In a dining table base, a slender upright stands 165 mm from the face of a central column. It is fixed only at its head and foot, 726 mm apart, and bends when somebody shoves the table. This part braces it against the column.

Requirements:
- Fill the 165 mm between the two parallel faces.
- Both faces have two sockets on their centreline, 8 mm across and 11 deep, 48 mm above and below the upright's mid-height, for glued 8 × 25 dowels.
- The upright is 60 mm wide; stay within that width.
- Push and pull between the faces: up to 660 N. That is a 330 N shove at the upright's head, which is where the table tips, levered about its foot.
- Indoors, wiped with a damp cloth, within reach of knees.
- Home assembly, low price, 6,000 a year.

A block 165 mm high leaves the upright 280 mm of free length above and below, instead of 726. It is painted MDF, 25 mm thick, which keeps 8.5 mm of board on each side of an 8 mm socket. In compression 660 N is only 0.16 MPa over 165 × 25 mm.

Pull is the harder case. Two dowels share it at each face, 330 N each, on about 250 mm² of glue in the 11 mm sockets: 1.3 MPa, to be proved by test.

The block is cut from moulded strip whose four long edges are already rounded to 1 mm. The sawn ends become the upright edges; they stay square and butt flat against both faces. After painting, a jig bores two sockets in each, 96 mm apart and 16 deep. That takes 15 mm of dowel with 1 mm to spare, so the faces meet before the dowel bottoms. The block is symmetrical and fits either way up.

CAD program (OpenSCAD, mm):

```openscad
// Link block. Braces the inner slat against the column.

$fn = 96;

THICK = 25;
BLOCK = 165;
EDGE_R = 1;  // on the edges that knees and shoes meet
DOWEL_D = 8;
EDGE_SOCKET = 16;
BLOCK_DOWEL_PITCH = 96;

eps = 0.01;

module block() {
    rotate([90, 0, 90])
        linear_extrude(BLOCK)
            offset(r = EDGE_R)
                offset(delta = -EDGE_R)
                    square([THICK, BLOCK], center = true);
}

module dowel_sockets() {
    for (x = [-eps, BLOCK - EDGE_SOCKET], z = [-1, 1] * BLOCK_DOWEL_PITCH / 2)
        translate([x, 0, z])
            rotate([0, 90, 0])
                cylinder(d = DOWEL_D, h = EDGE_SOCKET + eps);
}

difference() {
    block();
    dowel_sockets();
}
```
